At the front of a store robot, two copper strips meet the fingers of a charging dock. This part carries them, and a small distance sensor between them.

Measured from the top of the chassis plate and the robot's middle:
- Strips: 30 mm wide, centred 40 mm to each side. They cover the front face from 22 to 84 mm up, then fold back over the top, where an M4 screw holds each one 12 mm behind the front.
- They carry 20 A at up to 29.2 V and must be insulated from the chassis.
- Sensor: on the front face, 48 mm up, with M3 screws 19 mm above and below its centre and a lead out of its back.
- Plate: 12 mm thick, with 5.5 mm holes 55 mm to each side, 10 mm behind the front face.
- A beam crosses 37 mm behind the front face.
- The robot may lean on the dock with 220 N at the sensor's height.
- 150 a year.

The block has to be insulator and structure at once, so I cut it from solid PEI: 140 x 20 x 84 mm, sawn from bar, milled round along its four long edges, drilled and tapped. Metal would need insulating bushes under both strips.

Acetal would cost far less, but it burns easily (UL 94 HB), and at 20 A a worn contact or a loose screw can get hot enough to light it while the robot charges alone. PEI is rated V-0, so it goes out by itself, and it is also stronger than acetal. The order for the bar must ask for the V-0 rating. Cutting oil and thread locker can crack PEI, so the block is machined under an air jet and its screws go in without locker.

The strips' screws are undone when worn contacts are changed, so they get heat-set M4 inserts in the top. PEI softens only above about 215 °C, so these need a hotter iron than in acetal. The sensor's M3 threads are cut straight into the PEI, 10 mm deep, and a 10 mm hole through the block takes its lead.

Two M5 screws come up through the plate. The lean tips the block about its rear lower edge, which is rounded by 3 mm: 220 x 48 / 7 = 1,500 N, or 750 N a screw. Over 13 mm of thread that is about 5 MPa of shear, which PEI bears. The 20 mm thickness leaves 17 mm to the beam.

The part in CadQuery (millimetres):

```python
"""Dock block, cut from PEI rated UL 94 V-0, as its contacts can run hot. The origin is on the floor under the robot's middle, z up: the plate's top is at z = 42 and the block's front face at y = -300."""

import cadquery as cq

SKIRT_Z = 30
DOCK_Z = 90
PLATE_T = 12
BASE_Z = SKIRT_Z
BASE_TOP = BASE_Z + PLATE_T
DOCK_BLOCK = (140, 20, 84)
DOCK_R = 3
DOCK_Y = -300
CONTACT_X = 40
TOE_EARS = 38
DOWN = (0, 0, -1)
PITCH = {2: 0.4, 3: 0.5, 4: 0.7, 5: 0.8, 6: 1, 8: 1.25}
TAP_DRILL = {3: 2.5, 4: 3.3, 5: 4.2, 6: 5, 8: 6.8}


def drill(body, seat, points, d, depth):
    """Holes in the body, down from the seat. A thread is drawn at its major diameter."""
    return body.copyWorkplane(seat).pushPoints(points).hole(d, depth)


def tap(body, seat, points, d, depth):
    """Blind threads in the body, drilled three pitches deeper."""
    body = drill(body, seat, points, TAP_DRILL[d], depth + 3 * PITCH[d])
    return drill(body, seat, points, d, depth)


def turned(*profile):
    """A solid of revolution about z, from corners (diameter, z)."""
    return (
        cq.Workplane("XZ")
        .polyline([(d / 2, z) for d, z in profile])
        .close()
        .revolve(360, (0, 0), (0, 1))
    )


DOCK_BOLTS = [(55, 0), (-55, 0)]
BOLT_SEAT = cq.Workplane(cq.Plane((0, DOCK_Y + DOCK_BLOCK[1] / 2, BASE_TOP), (1, 0, 0), DOWN))
TOE_SEAT = cq.Workplane("XZ", origin=(0, DOCK_Y, DOCK_Z))
DOCK_TOP = BASE_TOP + DOCK_BLOCK[2]
CONTACT_SCREW_Y = DOCK_Y + 12
CONTACT_SCREWS = [(x, CONTACT_SCREW_Y, DOCK_TOP) for x in (CONTACT_X, -CONTACT_X)]

long, thick, high = DOCK_BLOCK
carrier = (
    cq.Workplane("XY")
    .box(long, thick, high)
    .edges("|X")
    .fillet(DOCK_R)
    .translate((0, DOCK_Y + thick / 2, BASE_TOP + high / 2))
)
carrier = tap(carrier, BOLT_SEAT, DOCK_BOLTS, 5, 16)
carrier = tap(carrier, TOE_SEAT, [(0, TOE_EARS / 2), (0, -TOE_EARS / 2)], 3, 10)
carrier = drill(carrier, TOE_SEAT, [(0, 0)], 10, thick)  # for the toe sensor's lead

contact_bore = turned((0, 0), (5, 0), (5, -12), (0, -13.5))  # heat-set inserts M4
for at in CONTACT_SCREWS:
    carrier = carrier.cut(contact_bore.translate(at))

result = carrier
```
